We need an insulator between a stator tooth and the coil wound on it, one for each side of the tooth: 480,000 a year.

Take the motor's axis as origin and x along the tooth's middle. The steel flank lies at y = 2.2 from x = 16 to 24.5. At its inner end the shoe's back slopes from (16, 2.2) to (15.5, 3.1). At its outer end the yoke's face runs along x = 24.5 to y = 6.57, with a 0.45 radius in the corner. The stack is 38 long. Moulded end pieces lie flush with the steel over the last 2.75 at each end.

The next coil's half of the slot begins at a plane 15° from x, on which a 0.125 film stands. The slot must be open while the wire goes on, and the coil must be shielded on that side afterwards. Expect 300 V to the steel and up to 130 °C. Space taken here is lost to copper.

Thickness costs copper, so I use 0.25 mm PET film. At 300 V it sees 1.2 kV/mm, far below what the film withstands, and 130 °C is its class limit.

The film is formed hot into a trough that follows flank and yoke. Its bends have a 0.2 mm inside radius, so the outside is 0.45 mm and beds in the steel's corner. At the shoe a lip runs 1.65 mm out from the flank, 0.75 mm past the steel's edge, so the innermost turns can't reach the tip.

The yoke side carries a flap about 2 mm long. It stays open for winding, then folds in along the film in the slot's middle. That film ends about 0.4 mm short of the yoke, and the flap closes this gap; further in, the film itself shields the coil. The liner is the full 38 mm long, so it laps each end piece by 2.75 mm and leaves no direct path to the steel. Its section is constant: turned end for end, the same part fits the tooth's other side.

The model, in build123d:

```python
"""Slot liner. A trough of film that laps the moulded end pieces by 2.75 at each end; its flap is folded in after winding. Turned end for end it fits the tooth's other side."""

import math
from build123d import *

TEETH = 12
STACK_L = 38
TOOTH_W, SHOE_W, SHOE_TIP, SHOE_BACK, YOKE_IN = 4.4, 6.2, 15.5, 16, 24.5
FILM_T, LINER_BEND_R, LINER_LIP, LINER_FLAP = 0.25, 0.2, 1.65, 2
SEPARATOR_T = 0.125


def polar(radius, degrees):
    return radius * math.cos(math.radians(degrees)), radius * math.sin(math.radians(degrees))


def tan(degrees):
    return math.tan(math.radians(degrees))


def level(z):
    return Plane.XY.offset(z)


def slot_line(off=0, lip=(SHOE_W - TOOTH_W) / 2):
    """Round the slot on the tooth's +y side, from the shoe to the slot's middle, this far off the steel."""
    root, flare = TOOTH_W / 2 + off, math.degrees(math.atan2(SHOE_BACK - SHOE_TIP, (SHOE_W - TOOTH_W) / 2))
    heel, yoke = SHOE_BACK + off * tan(45 - flare / 2), YOKE_IN - off
    return [(heel - lip * tan(flare), root + lip), (heel, root), (yoke, root), (yoke, yoke * tan(180 / TEETH))]


def liner_line(off, folded=True):
    """The slot's line with a lip past the shoe, and a flap that turns in along the separator."""
    half, apart = 180 / TEETH, SEPARATOR_T / 2 + 0.01 + off
    *line, (yoke, middle) = slot_line(off, LINER_LIP - off * tan(20))
    if not folded:
        return [*line, (yoke, middle + LINER_FLAP - 2 * FILM_T - LINER_BEND_R)]
    corner = Vector(yoke, middle - apart / math.cos(math.radians(half)))
    end = corner - Vector(*polar(LINER_FLAP - off / tan(45 - half / 2), half))
    return [*line, (corner.X, corner.Y), (end.X, end.Y)]


folded = True

outside, inside = liner_line(0, folded), liner_line(FILM_T, folded)
with BuildPart() as liner:
    with BuildSketch(level(-STACK_L / 2)) as section:
        Polygon(*outside, *reversed(inside), align=None)
        for line, radius in ((outside, FILM_T + LINER_BEND_R), (inside, LINER_BEND_R)):
            fillet([v for v in section.vertices() if any(math.dist((v.X, v.Y), p) < 0.01 for p in line[1:-1])], radius)
    extrude(amount=STACK_L)

result = liner.part
```
